One hub joins a motor shaft to a plastic wheel or blade disc of a robotic mower, three in each machine and so 90,000 a year, in wet grass and with up to 4.5 N m in both directions. Measured from the face that the plastic bears on, the 8 mm shaft has flats 6.5 mm apart that begin 14 mm behind and run to its end 2.9 mm in front, where an M4 screw with a 12 mm washer goes in; nothing may reach further back than 15 mm. The plastic has a 12.2 mm bore, a socket for a 30 mm hexagon at least 3 mm deep, and three M4 screws on a 21 mm circle.

On flats only 4.7 mm wide, 4.5 N m presses with up to about 75 MPa, too much for a moulded bore that is loaded both ways. Steel takes it. Free-cutting hexagon bar already has the outside that fits the socket, so on the outside the lathe only turns the 14 mm boss and the 12 mm pilot; zinc plating keeps rust off.

The bore is broached. It has 0.02 mm a side on the shaft's round, which centres the hub, and 0.07 mm on the flats, which only drive.

The pilot stands 3 mm proud, 0.1 mm beyond the shaft's end, so the washer clamps the hub against the shoulder where the flats begin. The three M4 threads lie under corners of the hexagon, with 3.9 mm of steel out to its sides.

CAD program (CadQuery, mm):

```python
"""Hub. For both wheels and the disc. Its face lies on z = 0; the bore is parallel, for an 8 mm shaft with two flats."""

import math
import cadquery as cq

SHAFT_D, SHAFT_FLATS = 8, 6.5
HUB_PLAY = (0.02, 0.07)  # a side: on the shaft's round, which centres the hub, and on its flats, which drive it
HUB_L, HUB_D, HUB_HEX, HUB_T, HUB_PCD, HUB_PILOT = 14, 14, 30, 6, 21, (12, 3)


def flatted(z0, z1, on_round=0.0, on_flats=0.0):
    """The section of the motors' shafts, from z0 to z1; with play, of the hub's bore."""
    plane = cq.Workplane("XY", origin=(0, 0, z0))
    flats = plane.rect(SHAFT_FLATS + 2 * on_flats, 2 * SHAFT_D).extrude(z1 - z0)
    return plane.circle(SHAFT_D / 2 + on_round).extrude(z1 - z0).intersect(flats)


def hub_bore(z0, z1):
    return flatted(z0, z1, *HUB_PLAY)


tapped = True

hub = (
    cq.Workplane("XY")
    .polygon(6, 2 * HUB_HEX / math.sqrt(3))
    .extrude(-HUB_T)
    .edges("|Z")
    .fillet(1)
)
hub = hub.union(cq.Workplane("XY", origin=(0, 0, -HUB_L)).circle(HUB_D / 2).extrude(HUB_L - HUB_T))
hub = hub.union(cq.Workplane("XY").circle(HUB_PILOT[0] / 2).extrude(HUB_PILOT[1]))
hub = hub.cut(hub_bore(-HUB_L, HUB_PILOT[1]))
if tapped:
    hub = hub.cut(cq.Workplane("XY").polarArray(HUB_PCD / 2, 0, 360, 3).circle(4 / 2).extrude(-HUB_T))

result = hub
```
